This cover closes the right hip drive of an exoskeleton on the side where it lies against the wearer. From the hip axis on the frame's inner face, M3 threads in the frame lie 37 mm ahead and 18 mm above and below, and 3 mm ahead and 41 mm above and below. The motor, 92 mm across, sits 97.5 mm behind the axis and, with its sensor, stands 37 mm towards the wearer. An M3 pillar ends 139.5 mm behind the axis, 66 mm from the body's middle and 21 mm up; the frame's inner face is 204 mm from that middle. An outer shell with a nose of 55.5 mm radius, centred 3 mm behind the axis and 3.5 mm above it, meets this cover at the hip, 18 mm outside the frame's inner face. The leg's arm, 42 mm wide, swings out between the two, 10.8 to 17.3 mm outside that face, from 130 degrees forward to 25 back; a rear cover meets this cover behind. Two 6 mm spacers under a harness loop stand through the top, 30 mm apart: one 111 mm behind the axis and 171 mm from the middle, the other 115 mm and 141 mm. Their pull must not reach the cover. A hex key has to pass 52 mm from the middle, 22 mm above and below the axis. 500 a year.

Room at the hip is scarce, so the shell lies flat on the frame there and is only 1.6 mm thick. Behind the hip it curves inward round the motor and runs across the wearer's back. Large bends of 30 and 85 mm radius leave no edge against the body. This shape, needed 500 times a year, is injection moulded in PA6.

Its side walls run outward until they stop 0.2 mm short of the outer shell. Where the leg's arm swings they are cut back, which leaves a slot just wide enough for the arm. Raised fences at the back close the gap to the rear cover.

Four screws hold the nose to the frame and one holds the back to the pillar. The harness spacers pass through 7 mm holes with 0.5 mm to spare all round, so the strap pulls on the metal below. Two 8 mm holes let the key through. All these holes are drilled after moulding.

The model, in CadQuery:

```python
"""Inner shell right. x runs back from the hip axis, y to the wearer's right from the body's middle, z up from the hip axis; the frame's inner face is at y = 204."""

from math import asin, atan2, cos, degrees, hypot, pi, sin
import cadquery as cq

CLEAR = {2: 2.4, 3: 3.4, 4: 4.5, 5: 5.5}  # clearance holes of metric screws
NOSE_X, NOSE_Z, NOSE_R = 3, 3.5, 55.5
SIDE_Y, INNER_Y, INNER_T, RIM_DEPTH = 233, 202.4, 1.6, 11
SPLIT_Y, INNER_END_Y, HIP_SHELL_END = 19, 39.5, 245  # rear split, inner shell's end, hip shell's length behind the nose
WAIST_PLAN = [(NOSE_X, SIDE_Y, 0), (77, 103, -130), (170.5, 154.5, -25), (154, 71, -60), (214, SPLIT_Y, 0)]  # circles that the outer shell's outer face runs round
INNER_PLAN = [(NOSE_X, INNER_Y, 0), (5, INNER_Y - 30, -30), (52.9, 70, -85), (137.9, INNER_END_Y, 0)]
INNER_SECTION = [(0, NOSE_R - 1.1), (100, NOSE_R + 1)]
INNER_CORNER = 3.5
COVER_T = 2
COVER_GAP = 0.2
COVER_TOP, COVER_BOTTOM, ROOF_RISE = 60, -57.5, 0.25
COVER_EDGE = [(167, 0), (167, 60), (189, 135)]  # its front edge, in plan
COVER_POSTS = [(52, 22), (52, -22)]
KEY_HOLE = 8
LUG_SLOT = [(56, -100, -30), (-23, -30, 100)]  # how far back, from and to what height
SLOT_Y = 214.2  # the slot for the leg's arm (the lug) is 7.8 wide
NOSE_SCREWS = [(-37, 18), (-37, -18), (-3, 41), (-3, -41)]
INNER_POST = (66, 21)
LOOP_AT, LOOP_Z, LOOP_SCREWS = (113, 156), 59, 15  # the strap loop stands on two spacers, just clear of the deck
SPACER = (3.2, 6, 3)
PAD_T, FACE_T = 10, 0.5  # the shoulder pad's foam, and the cloth on its outside
YOKE_Y = 125
PAD_OUT = PAD_T / 2 + FACE_T  # from the middle of the foam to the outside
YOKE_PATH = [(-55, 636, 70), (-115, 580, 0)]  # the pad's last bend and its end, from the side


def flipped(points):
    return [(x, -y) for x, y in points[::-1]]


def course(*circles):
    """Legs (x, y, heading, length, radius) of a line that runs round the circles (x, y, radius; + turns left, 0 is an end)."""
    legs = []
    for (x0, y0, r0), (x1, y1, r1) in zip(circles, circles[1:]):
        span = hypot(x1 - x0, y1 - y0)
        heading = atan2(y1 - y0, x1 - x0) - asin((r1 - r0) / span)
        if legs:
            x, y, before = leg_end(legs[-1])
            legs.append((x, y, before, abs(r0) * ((heading - before) * (1 if r0 > 0 else -1) % (2 * pi)), r0))
        legs.append((x0 + r0 * sin(heading), y0 - r0 * cos(heading), heading, (span**2 - (r1 - r0) ** 2) ** 0.5, 0))
    return legs


def leg_end(leg, length=None):
    x, y, heading, full, r = leg
    length = full if length is None else length
    if not r:
        return x + length * cos(heading), y + length * sin(heading), heading
    after = heading + length / r
    return x + r * (sin(after) - sin(heading)), y - r * (cos(after) - cos(heading)), after


def station(legs, s, left=0):
    """The point at a distance along a course, and to the left of it."""
    for leg in legs:
        if s <= leg[3] or leg is legs[-1]:
            x, y, heading = leg_end(leg, s)
            return x - left * sin(heading), y + left * cos(heading)
        s -= leg[3]


WAIST, INNER = course(*WAIST_PLAN), course(*INNER_PLAN)
COVER_OUT = COVER_GAP + COVER_T
REAR_X = WAIST_PLAN[-1][0] + COVER_OUT


def within_rim(gap=0):
    """All that lies inside the hip shell's rim and in front of the rear cover."""
    depth = RIM_DEPTH + gap
    circles = [(-120, SIDE_Y - depth, 0)] + [(x, y, r + depth) for x, y, r in WAIST_PLAN[1:3]]
    legs = course(*circles, (*station(WAIST, HIP_SHELL_END, -depth), 0))
    outline = cq.Workplane("XY", origin=(0, 0, -130)).moveTo(*legs[0][:2])
    for leg in legs:
        end = leg_end(leg)[:2]
        if leg[4]:
            outline = outline.threePointArc(leg_end(leg, leg[3] / 2)[:2], end)
        else:
            outline = outline.lineTo(*end)
    return (
        outline.lineTo(COVER_EDGE[1][0] - gap, COVER_EDGE[1][1])
        .lineTo(COVER_EDGE[0][0] - gap, -60)
        .lineTo(-120, -60)
        .close()
        .extrude(260)
    )


def roof_z(x, y):
    """Height of the rear cover's roof."""
    x0, y0, heading = WAIST[4][:3]
    left = (y - y0) * cos(heading) - (x - x0) * sin(heading)
    return COVER_TOP + ROOF_RISE * min(REAR_X - x, COVER_OUT - left)


def inner_section():
    """The shell's section: to the left of its course, and up."""
    (x0, z0), (x1, z1) = INNER_SECTION
    slope = (z1 - z0) / (x1 - x0)
    drop = INNER_T * hypot(1, slope)
    outside = [(x1, z1), (x0, z0)]
    inside = [(INNER_T, z0 + slope * INNER_T - drop), (x1, z1 - drop)]
    return (
        cq.Sketch()
        .polygon(outside + flipped(outside) + flipped(inside) + inside + outside[:1])
        .vertices("<X")
        .fillet(INNER_CORNER)
        .reset()
        .vertices(cq.selectors.BoxSelector((INNER_T - 0.5, -100, -1), (INNER_T + 0.5, 100, 1)))
        .fillet(INNER_CORNER - INNER_T)
        .reset()
    )


def inner_shell_moulding():
    # the half section turned round the nose, then the whole section drawn along the course
    section = inner_section()
    half = section.copy().push([(50, 100)]).rect(200, 200, mode="i").reset()
    shell = (
        cq.Workplane("YZ", origin=(NOSE_X, INNER_Y, NOSE_Z))
        .placeSketch(half)
        .revolve(180, (0, 0, 0), (-1, 0, 0))
    )
    for x, y, heading, length, r in INNER:
        across = cq.Plane((x, y, NOSE_Z), (-sin(heading), cos(heading), 0), (cos(heading), sin(heading), 0))
        profile = cq.Workplane(across).placeSketch(section)
        if r:
            shell = shell.union(profile.revolve(degrees(length / abs(r)), (r, 0, 0), (r, 1 if r > 0 else -1, 0)))
        else:
            shell = shell.union(profile.extrude(length))

    edge = [(COVER_EDGE[0][0], INNER_END_Y), *COVER_EDGE[1:]]
    fence = [(x + 1, y) for x, y in edge] + [(x - INNER_T - COVER_GAP, y - 3 * (y > 100)) for x, y in edge[::-1]]  # closes the rear cover's roof and floor
    top = roof_z(*edge[1])
    fall = (top - roof_z(*edge[2])) / (edge[2][1] - edge[1][1])
    under_roof = (
        cq.Workplane("YZ")
        .polyline([(0, 0), (160, 0), (160, top - fall * (160 - edge[1][1])), (edge[1][1], top), (0, top)])
        .close()
        .extrude(250)
    )
    z0 = NOSE_Z + NOSE_R - 1
    upper = cq.Workplane("XY", origin=(0, 0, z0)).polyline(fence).close().extrude(80 - z0).intersect(under_roof)
    lower = (
        cq.Workplane("XY", origin=(0, 0, COVER_BOTTOM))
        .polyline(fence)
        .close()
        .extrude(NOSE_Z - NOSE_R + 1 - COVER_BOTTOM)
    )
    shell = shell.union(upper).union(lower).intersect(within_rim(COVER_GAP))

    # the lug slot's ends lean from the pull of the mould
    for x, z0, z1 in LUG_SLOT:
        shell = shell.cut(
            cq.Workplane("XY", origin=(0, 0, z0))
            .polyline([(-130, SLOT_Y), (x, SLOT_Y), (x + 21, SIDE_Y), (-130, SIDE_Y)])
            .close()
            .extrude(z1 - z0)
        )
    return shell


# The strap runs from the shoulder pad's end to the loop, whose spacers stand in a line square to that way
YOKE = course(*YOKE_PATH)
YOKE_TIP_X = station(YOKE, YOKE[-1][3], -PAD_OUT)[0]
LOOP_WAY = (LOOP_AT[0] - YOKE_TIP_X, LOOP_AT[1] - YOKE_Y, 0)
LOOP_HOLES = [(0, LOOP_SCREWS), (0, -LOOP_SCREWS)]


def make_inner_shell_right():
    through = INNER_T + 0.2
    nose_holes = (
        cq.Workplane("XZ", origin=(0, INNER_Y - 0.1, 0))
        .pushPoints(NOSE_SCREWS)
        .circle(CLEAR[3] / 2)
        .extrude(-through)
    )
    front = cq.Workplane("YZ", origin=(INNER_PLAN[-1][0] - 0.1, 0, 0))
    post_hole = front.pushPoints([INNER_POST]).circle(CLEAR[3] / 2).extrude(through)
    key_holes = front.pushPoints(COVER_POSTS).circle(KEY_HOLE / 2).extrude(through)
    # the strap loop's seat, over the inner shell's upper deck
    loop_holes = (
        cq.Workplane(cq.Plane((*LOOP_AT, LOOP_Z), LOOP_WAY, (0, 0, 1)))
        .pushPoints(LOOP_HOLES)
        .circle((SPACER[1] + 1) / 2)
        .extrude(-SPACER[2])
    )
    return inner_shell_moulding().cut(nose_holes).cut(post_hole).cut(key_holes).cut(loop_holes)


result = make_inner_shell_right()
```
